A laboratory instrument shows three rows of lit digits, red and white, above three push keys. One clear part covers them and keeps the keys in. Positions are from the centre of the display field, x right, y up.

- Digits: 0.8 mm behind the part, within x −17 to 22 and y −23 to 31. Unlit digits should not show.
- Keys: 12 × 8 mm at x −7.5, 6.5 and 20.5, y −31. They move 0.3 mm and have a 13.6 × 9.6 mm flange behind the part, which must not pass through.
- Panel behind: flat foil with an opening 52 × 70 mm centred at x 3.5, y −2.
- Frame in front: a rebate 80.4 mm square and 1.5 mm deep, with 0.5 mm corners and a view of about 77 mm square.
- Wiped with water and ethanol.
- 1,500 a year.

The part is a flat pane, so it needs no mould. I laser-cut it from 1.5 mm tinted PET, which fills the depth of the rebate. The tint hides unlit digits and lets lit ones through. Acrylic can craze when wiped with ethanol.

The pane is 80 mm square, 0.2 mm clear of the frame on each side. Its 1 mm corners clear the frame's 0.5 mm ones. Round the foil's opening it has a land to bond to, 3 mm wide at the narrowest, below the keys.

The three key openings are 12.4 × 8.4 mm. That leaves 0.2 mm round each key, and the pane still overlaps the key's flange by 0.6 mm a side, so the keys stay in. The strip under the openings is 4.8 mm wide.

The model, in FreeCAD:

```python
"""Window.

x runs right and y up, as in the brief, but the origin lies 69.5 mm right of
the display field's centre and 94 mm below it. The pane's back is at z = 0.
"""

import FreeCAD as App
import Part
from FreeCAD import Vector

DISPLAY_AT = (-69.5, 94)
WINDOW = 80
WINDOW_T = 1.5
KEYS = [(-77 + 14 * k, 63) for k in range(3)]
KEY = (12, 8)


def cutout(shape, top, spots, size, depth):
    boxes = [
        Part.makeBox(*size, depth, Vector(x - size[0] / 2, y - size[1] / 2, top - depth))
        for x, y in spots
    ]
    return shape.cut(boxes)


corner = Vector(DISPLAY_AT[0] - WINDOW / 2, DISPLAY_AT[1] - WINDOW / 2, 0)
pane = Part.makeBox(WINDOW, WINDOW, WINDOW_T, corner)
upright = [e for e in pane.Edges if e.BoundBox.ZLength > WINDOW_T / 2]
pane = pane.makeFillet(1, upright)
pane = cutout(pane, WINDOW_T, KEYS, (KEY[0] + 0.4, KEY[1] + 0.4), WINDOW_T)

result = pane
Part.show(result)
```
